This plate joins a robot arm to a worktable, and lets the arm be exchanged without losing its place.

Positions in mm from the arm's axis:
- Table below: M10 threads, 20 deep, on 204 × 184; two 6 mm dowel holes, 10 deep, at (−55, ±82).
- Arm above: a flat foot 180 square, with clearance holes for M10 on a 150 square, and 6 mm dowel holes, 9 deep, directly above the table's.
- Both pairs of dowels true to 0.03.
- The arm's leads rise through the table at (124, 0), in a bush with a 60 mm flange, which must stay free.
- The table's screws must be reachable with the arm in place.
- Tilting load from the arm: 350 N·m.
- Quantity: 60 a year.

Two bolt patterns have to meet in one plate, so it must be thick enough for threads and for sunk heads. At 20 mm, the arm's M10 threads can run right through it, and the table's screws sink into 18 mm counterbores 11 mm deep, 1 mm below the surface. These lie 3 mm outside the arm's foot, so a key reaches them.

The dowels lie in line. One reamed hole therefore takes two pins, one pressed in from each face, and table and arm are located by the same bore.

A rounded notch, 66 mm wide about (124, 0), clears the bush's flange by 3 mm. It is open at the edge, so the plate can be taken off past the leads.

Tilt is easily carried: 350 N·m over 150 mm, on two screws, is 1,170 N each. The 270 × 220 mm outline is laser cut from 6061 plate; holes and seats are milled, and the edges are broken on both sides.

The part in build123d (millimetres):

```python
"""Adapter plate."""

from collections import namedtuple
from math import radians, tan
from build123d import *

ADD = Mode.ADD
CUT = Mode.SUBTRACT
UPWARD = (Align.CENTER, Align.CENTER, Align.MIN)
WAYS = {"+X": (1, 0, 0), "-X": (-1, 0, 0), "+Y": (0, 1, 0), "-Y": (0, -1, 0), "+Z": (0, 0, 1), "-Z": (0, 0, -1)}
PITCH = {3: 0.5, 4: 0.7, 5: 0.8, 6: 1.0, 8: 1.25, 10: 1.5}  # ISO metric coarse
CLEAR = {3: 3.4, 4: 4.5, 5: 5.5, 6: 6.6, 8: 9, 10: 11}  # ISO 273 medium
POINT = 0.3  # height of a drill's point, in diameters
LEAD = 0.5  # lead-in chamfer
EDGE = 0.4  # chamfer on cut edges that a hand meets
FLARE = 30  # slope of a lead-in for the work
Cut = namedtuple("Cut", "kind way at size depth cored", defaults=(0,))


def facing(way, at=(0, 0, 0)):
    return Plane(origin=at, x_dir=(0, 1, 0) if "X" in way else (1, 0, 0), z_dir=WAYS[way])


def spots(way, centre, pairs):
    plane = facing(way, centre)
    return [tuple(plane.from_local_coords((u, v, 0))) for u, v in pairs]


def corners(u, v):
    return [(-u / 2, -v / 2), (u / 2, -v / 2), (u / 2, v / 2), (-u / 2, v / 2)]


def grid(way, centre, u, v):
    return spots(way, centre, corners(u, v))


def level(points, **new):
    """The same pattern at another x, y or z."""
    return [tuple(new.get(name, old) for name, old in zip("xyz", p)) for p in points]


def rods(way, points, d, length, mode=ADD, taper=0):
    with Locations(*[facing(way, p).location for p in points]):
        if taper:
            Cone(d / 2, d / 2 - length * tan(radians(taper)), length, align=UPWARD, mode=mode)
        else:
            Cylinder(d / 2, length, align=UPWARD, mode=mode)


def rod(way, at, d, length, mode=ADD, taper=0):
    rods(way, [at], d, length, mode, taper)


def break_edges(plate):
    """Chamfers the outlines of a plate's lowest and highest face."""
    levels = plate.faces().sort_by(Axis.Z)
    chamfer(levels[0].outer_wire().edges() + levels[-1].outer_wire().edges(), EDGE)


def spun(points, mode=ADD):
    """Revolves a profile of (radius, z) about Z."""
    with BuildSketch(Plane.XZ) as profile:
        Polygon(*[p for k, p in enumerate(points) if p != points[k - 1]], align=None)
    revolve(profile.sketch, Axis.Z, mode=mode)


def rounded(plane, width, height, r):
    with BuildSketch(plane) as outline:
        RectangleRounded(width, height, r)
    return outline.sketch


def cutter(cut):
    """What one feature takes away, below its mouth at z = 0, or above it for a face."""
    kind, _, _, size, depth, cored = cut
    drilled = lambda d, deep: [(d / 2, -deep), (0, -deep - POINT * d)]
    with BuildPart() as tool:
        if kind == "face":
            Box(*size, depth, align=UPWARD)
        elif kind == "recess":
            extrude(rounded(Plane.XY, *size), -depth)
        elif kind == "flare":
            extrude(rounded(Plane.XY.offset(-depth), *size), depth, taper=-FLARE)
        elif kind == "keyway":
            with BuildSketch():
                SlotOverall(size[1], size[0], rotation=90)
            extrude(amount=-depth)
        elif kind == "countersink":
            spun([(0, 0), (size / 2, 0), (size / 2 - depth, -depth), (0, -depth)])
        elif kind == "spigot":
            spun([(size / 2 - LEAD, 0), (size / 2, -LEAD), (size / 2, -depth), (cored / 2, -depth), (cored / 2, 0)])
        elif kind == "seat":
            spun([(0, 0), (size / 2 + LEAD, 0), (size / 2, -LEAD), (size / 2, -depth), (0, -depth)])
        elif kind in ("pocket", "counterbore"):
            rod("-Z", (0, 0, 0), size, depth)
        elif kind in ("drill", "dowel"):  # a dowel's hole is reamed to its bottom, in a jig
            spun([(0, 0), (size / 2, 0), *drilled(size, depth)])
        else:
            core, more = pilot(cut)
            spun([(0, 0), (size / 2, 0), (size / 2, -depth), (core / 2, -depth), *drilled(core, depth + more)])
    return tool.part


def pilot(cut):
    """The drill ahead of a tap or reamer, and how much deeper it goes."""
    return (cut.size - PITCH[cut.size], 2 * PITCH[cut.size]) if cut.kind == "tap" else (round(cut.size - 0.2, 1), 1)


def machine(cuts):
    for cut in cuts:
        tool = cutter(cut)
        with Locations(*[facing(cut.way, p).location for p in cut.at]):
            add(tool, mode=CUT)


FOOT_T = 14
FOOT_BOLTS = 150
NECK_X = -102
BASE_BOLTS = grid("+Z", (0, 0, FOOT_T), FOOT_BOLTS, FOOT_BOLTS)
BASE_DOWELS = [(55, -82, 0), (55, 82, 0)]
SHELF = (44, 78)
SHELF_X = NECK_X - SHELF[0] / 2
ADAPTER = (270, 220)
ADAPTER_T = 20
ADAPTER_SCREWS = grid("+Z", (0, 0, ADAPTER_T), 204, 184)
ADAPTER_DOWELS = [(-x, y, ADAPTER_T) for x, y, _ in BASE_DOWELS]  # each hole takes the base's dowel above and the table's below
CABLE_EXIT = 56
ADAPTER_CUTS = [Cut("drill", "+Z", ADAPTER_SCREWS, CLEAR[10], ADAPTER_T + 0.5),
                Cut("counterbore", "+Z", ADAPTER_SCREWS, 18, 11),
                Cut("tap", "+Z", level(BASE_BOLTS, z=ADAPTER_T), 10, ADAPTER_T + 3),
                Cut("ream", "+Z", ADAPTER_DOWELS, 6, ADAPTER_T + 0.5)]


def adapter_plate_outline():
    with BuildSketch() as plate:
        RectangleRounded(*ADAPTER, 22)
        with Locations((ADAPTER[0] / 2, 0)):
            SlotCenterToCenter(ADAPTER[0] + 2 * SHELF_X, CABLE_EXIT + 10, mode=CUT)
    return plate.sketch


with BuildPart() as plate:
    extrude(adapter_plate_outline(), ADAPTER_T)
    break_edges(plate)
    machine(ADAPTER_CUTS)

result = plate.part
```
